- Job: holds two bristle tufts that sweep dirt from a wall toward a floor robot's inlet. The user replaces it when worn.
- Heights are above the floor, on the spindle's axis.
- Spindle: points down; a 6 mm hexagon from 16.8 to its end at 9, round and 8 mm thick above. Its end takes a 2.2 mm screw, and has a gate mark 2.1 mm off centre.
- Robot's belly at 9, with a 15.4 mm hole round the spindle.
- Tufts: 2.6 mm thick and 59 mm long; the tips must reach radius 76.
- Turns at up to 235 rpm; 0.2 N m when jammed.
- It strikes chair legs and skirting all day, and should not mark them.
- Needed: 150,000 a year, plus spares.

Constant knocks decide the material. TPU arms bend round a chair leg and spring back, where a rigid arm would pass the blow to the gearbox. I injection mould it, with two slides for the tuft holes.

Tips at radius 76 and tufts 59 mm long put the roots at radius 17. Each arm runs out to 26 mm, so 9 mm of tuft sits in it. The holes are 2.3 mm for a 2.6 mm tuft, and the soft material grips. The arms lie between 3.7 and 8.3 mm above the floor, 0.7 mm under the belly.

A 12 mm boss rises through the belly's hole with 1.7 mm of room all round. Its hexagonal socket takes the full 7.8 mm of the spindle. One screw bears on a web that is 1.4 mm thick under its head, which is sunk from below. A shallow recess in the socket's floor clears the gate mark in any of the six positions.

CAD program (build123d, mm):

```python
"""Side brush hub."""

from math import cos, radians, sin
from build123d import *

WALL = 2.0
DRAFT = 0.6
SMALL_CLEAR = 2.4
VESTIGE = 0.6  # depth of the room that a piece leaves for its neighbour's gate
SPINDLE_GATE_R = 2.1
SIDE_Z = 42.0
SPINDLE_HEX = 6.0
SPINDLE_END = 33.0
SIDE_ARM_R = 26.0
SIDE_ARM_Z = 6.0


def polar(r, angle, centre=(0, 0)):
    return (centre[0] + r * cos(radians(angle)), centre[1] + r * sin(radians(angle)))


def rects(points, w, h, r=0.0):
    with BuildSketch() as sketch:
        with Locations(*points):
            RectangleRounded(w, h, r) if r else Rectangle(w, h)
    return sketch.sketch


def discs(points, d):
    with BuildSketch() as sketch:
        with Locations(*points):
            Circle(d / 2)
    return sketch.sketch


def disc(d, at=(0, 0)):
    return discs([at], d)


def hexagon(across_flats):
    with BuildSketch() as sketch:
        RegularPolygon(across_flats / 2, 6, major_radius=False)
    return sketch.sketch


def drafted(sketch, z0, z1, draft=DRAFT, on=Plane.XY, r=0.0):
    with BuildPart() as feature:
        extrude(sketch, amount=abs(z1 - z0), dir=(0, 0, 1), taper=draft)
        if r:
            fillet(feature.edges().group_by(Axis.Z)[-1], r)
    return on.location * Pos(0, 0, z0) * (feature.part if z1 > z0 else feature.part.mirror(Plane.XY))


def pad(sketch, z0, z1, draft=DRAFT, on=Plane.XY, r=0.0):
    add(drafted(sketch, z0, z1, draft, on, r))


def pocket(sketch, z0, z1, draft=DRAFT, on=Plane.XY, r=0.0):
    add(drafted(sketch, z0, z1, draft, on, r), mode=Mode.SUBTRACT)


def bosses(points, d, z0, z1, draft=DRAFT, on=Plane.XY):
    pad(discs(points, d), z0, z1, draft, on)


def bores(points, d, z0, z1, draft=0.0, on=Plane.XY, r=0.0):
    pocket(discs(points, d), z0, z1, draft, on, r)


CENTRE = [(0, 0)]
ALONG_X = Plane.YZ
HUB_TOP_Z = SIDE_Z - SPINDLE_END + 7.8
HUB_SEAT_Z = SIDE_Z - SPINDLE_END
TUFT_BORE = 2.3

plan = disc(13) + rects(CENTRE, 2 * SIDE_ARM_R, 4.8, 1)
with BuildPart() as hub:
    pad(plan, SIDE_ARM_Z - 2.3, SIDE_ARM_Z + 2.3, 1)
    bosses(CENTRE, 12, SIDE_ARM_Z, HUB_TOP_Z)
    pocket(hexagon(SPINDLE_HEX + 0.15), HUB_TOP_Z, HUB_SEAT_Z)
    bores(CENTRE, 6.4, SIDE_ARM_Z - 2.3, HUB_SEAT_Z - WALL, DRAFT)
    bores(CENTRE, SMALL_CLEAR, 0, HUB_SEAT_Z)
    pocket(discs([polar(SPINDLE_GATE_R, 60 * k) for k in range(6)], 1.7) + disc(3.8), HUB_SEAT_Z, HUB_SEAT_Z - VESTIGE, 0)  # for the spindle's gate
    for side in (1, -1):
        bores([(0, SIDE_ARM_Z)], TUFT_BORE, side * SIDE_ARM_R, side * (SIDE_ARM_R - 9), on=ALONG_X)

result = hub.part
```
